Two 13.8 kg batteries stand in line in a robot's base and must not jump when it crosses a sill or rides in a van. Design what holds them down. Allow for each battery pushing up with its own weight, 135 N.

Take the top of the batteries as zero height, y rearward. Battery centres are at y = -68 and 98. In front stands a 3 mm wall, its inner face at y = -151.5, with a slot 31 wide between heights 9 and 13. Behind, at y = 187, a post with an M6 thread ends at height 10. Foam pads 15 thick and 36 wide go between your part and the batteries.

Battery leads run along both sides, 42 from the centreline, and a deck's edge hangs down to height 39. The technician has one hand in a hatch at the rear. 20 a year.

One end should hook in and the other take a single screw, because only the rear can be reached. A tongue 30 wide with a tapered tip goes through the slot and bears under its top edge. A 6.6 hole meets the rear post. With its underside at height 10, the part squeezes the 15 mm foam by a third.

A flat tongue misses its slot when the strap is put in: the loose foam holds it 5 mm too high, the front is out of reach, and the lips meet the deck's edge before the strap can be tipped far enough. So the last 12 mm of the tongue slope down by 7, and a push from the rear wedges the front down. The slope needs more height than the slot has, and I ask the wall's designer to open the slot down to height 6. The tip then enters with 2 mm to spare above and below.

The post is screwed in after the strap is hooked, as it would catch the pads on their way in. Until then the strap's rear can lift to height 21, which leaves room for the post.

Between wall and screw it spans 340 mm. The two 135 N loads bend it with about 11,900 N mm. A flat strip of 50 x 3 would see 158 N/mm², close to what this aluminium stands. I fold up two lips that make the part 18 mm high, and the stress falls to about 25 N/mm². The lips point up, away from the batteries, and end 11 mm below the deck's edge. At 50 wide the channel covers the pads and keeps 17 mm from the leads on each side.

It is laser-cut from 3 mm sheet and bent three times.

The model, in FreeCAD:

```python
"""Battery strap. A channel over both batteries: its tongue lies in the front wall, and one screw by the hatch squeezes its foam by a third.
Here z = 0 is the strap's underside, 10 above the top of the batteries."""

import math
import FreeCAD as App
import Part
from FreeCAD import Vector

SHEET = 3
BATTERY, BATTERY_YS, TRAY_PLAY = (197, 165, 170), (-68, 98), 1
STRAP_W, STRAP_LIP, STRAP_Y, TONGUE_W = 50, 18, 187, 30
TIP_AT, TIP_L, TIP_DROP = 7, 12, 7      # the tongue's sloping tip enters the slot while the foam is loose, and wedges the front down


def prism(points, along):
    """A solid from the corners of its base, extruded along a vector."""
    return Part.Face(Part.makePolygon([*points, points[0]])).extrude(along)


def bend(shape, radius, *centres):
    """Rounds the edges that have their middles at the given points."""
    edges = [e for e in shape.Edges if any(e.CenterOfMass.distanceToPoint(c) < 1e-3 for c in centres)]
    return shape.makeFillet(radius, edges)


TRAY_FRONT = BATTERY_YS[0] - BATTERY[1] / 2 - TRAY_PLAY

x, front = STRAP_W / 2, TRAY_FRONT + 2
tip = front - TIP_AT - TIP_L

# the strips are bent with an inside radius of one thickness
slope = math.atan2(TIP_DROP, TIP_L)
fold = Vector(0, front - TIP_AT, 0)
fold_top = fold + Vector(0, -SHEET * math.tan(slope / 2), SHEET)
end = Vector(0, tip, -TIP_DROP)
end_top = end + Vector(0, -SHEET * math.sin(slope), SHEET * math.cos(slope))
section = [Vector(0, 0, 0), fold, end, end_top, fold_top, Vector(0, 0, SHEET)]
tongue = prism([p - Vector(TONGUE_W, 0, 0) for p in section], Vector(2 * TONGUE_W, 0, 0))
tongue = bend(tongue, SHEET, fold)
tongue = bend(tongue, 2 * SHEET, fold_top)

# its outline from above
half = [(TONGUE_W / 2 - 4, tip - 2), (TONGUE_W / 2, tip + 6), (TONGUE_W / 2, front)]
corners = half + [(-px, py) for px, py in reversed(half)]
outline = prism([Vector(px, py, -TIP_DROP - 1) for px, py in corners], Vector(0, 0, 20))
tongue = tongue.common(outline)

length = STRAP_Y + 13 - front
middle = front + length / 2
inner = x - SHEET
strap = Part.makeBox(STRAP_W, length, STRAP_LIP, Vector(-x, front, 0))
strap = strap.cut(Part.makeBox(2 * inner, length + 2, STRAP_LIP, Vector(-inner, front - 1, SHEET)))
strap = bend(strap, 2 * SHEET, Vector(-x, middle, 0), Vector(x, middle, 0))
strap = bend(strap, SHEET, Vector(-inner, middle, SHEET), Vector(inner, middle, SHEET))

strap = strap.fuse(tongue).removeSplitter()
strap = strap.cut(Part.makeCylinder(6.6 / 2, 60, Vector(0, STRAP_Y, -30)))

result = strap
Part.show(result)
```
